This part holds down the metal diaphragm of a gas valve and carries a fixed bridge. Heights are from the body's top, on the valve's axis.

- Diaphragm: rim 21.97 mm outside, 18 inside, top at 2.0. It must be centred and take all of an estimated 14 kN from four M3 screws on an 18.6 mm square in the body.
- Bridge: 25 long, 5 wide, 5 high, underside at 16, with two M2 screws 20 apart whose heads are 2 high. It slides in at 19.3, over the free closing spring, and is drawn down. The spring pushes it up with 152 N, a piezo stack down with up to 800 N.
- A guide stands on top under the same M3 screws, centred by a spigot 15.97 across.
- A 14 mm stem moves freely through the middle.
- Room: 13 mm from the axis toward the sensor, 12.8 to each cover.
- Dry side. 3,000 a year.

Diaphragm, bridge and guide must share one axis, so a single milled block locates all three. It is 24 mm square and 23.2 high, in free-cutting 303, as it stays dry.

The recess below is 22 across and 1.7 deep. With the rim's top at 2.0, the block hangs 0.3 mm above the body, so the rim gets all the screw force. The contact ring from 18 to 21.97 has 125 mm²: 14,000 / 125 = 112 MPa.

A bore of 16 runs through. It takes the guide's spigot and leaves 1 mm round the stem. Bore and recess are cut in one set-up.

The bridge lies in a slot 5.1 wide with its floor at 16. The slot is open at the top, because the bridge comes in 3.3 mm high and would hit a roof. Its depth of 7.5 holds bridge and screw heads with 0.5 to spare. Each M2 thread carries 152 / 2 = 76 N; the floor takes the stack's push.

The part in CadQuery (millimetres):

```python
"""Clamp block. Its recess centres the diaphragm and its bore the guide.

Origin on the valve's axis in the block's underside, CLAMP_Z above the body's top.
"""

import cadquery as cq

VALVE_SQUARE, VALVE_R, VALVE_PITCH, VALVE_HOLE = 24, 2, 18.6, 3.2
RIM_SEAT = 22
RIM_T = 2
CLAMP_Z, CLAMP_BORE = 0.3, 16
STEM_FLOOR = 3
SPRING_L = 11
BRIDGE_W, BRIDGE_H, BRIDGE_PLAY, BRIDGE_PITCH, M2_DEPTH = 5, 5, 0.1, 20, 6.5
BRIDGE_SLOT_DEPTH = BRIDGE_H + 2.5
SPRING_Z = RIM_T + STEM_FLOOR
BRIDGE_Z = SPRING_Z + SPRING_L
GUIDE_Z = BRIDGE_Z + BRIDGE_SLOT_DEPTH
CLAMP_H = GUIDE_Z - CLAMP_Z
UP = (True, True, False)


def valve_plate(thickness):
    """The square that clamp block and guide share."""
    return (
        cq.Workplane("XY")
        .box(VALVE_SQUARE, VALVE_SQUARE, thickness, centered=UP)
        .edges("|Z")
        .fillet(VALVE_R)
        .faces(">Z")
        .workplane()
        .rarray(VALVE_PITCH, VALVE_PITCH, 2, 2)
        .hole(VALVE_HOLE)
    )


bridge_floor = cq.Workplane("XY", origin=(0, 0, BRIDGE_Z - CLAMP_Z))

block = (
    valve_plate(CLAMP_H)
    .faces("<Z")
    .workplane(origin=(0, 0, 0))
    .cboreHole(CLAMP_BORE, RIM_SEAT, RIM_T - CLAMP_Z)
    .cut(bridge_floor.box(VALVE_SQUARE, BRIDGE_W + BRIDGE_PLAY, BRIDGE_SLOT_DEPTH, centered=UP))
    .cut(
        bridge_floor.pushPoints([(-BRIDGE_PITCH / 2, 0), (BRIDGE_PITCH / 2, 0)])
        .circle(1)
        .extrude(-M2_DEPTH)
    )
)

result = block
```
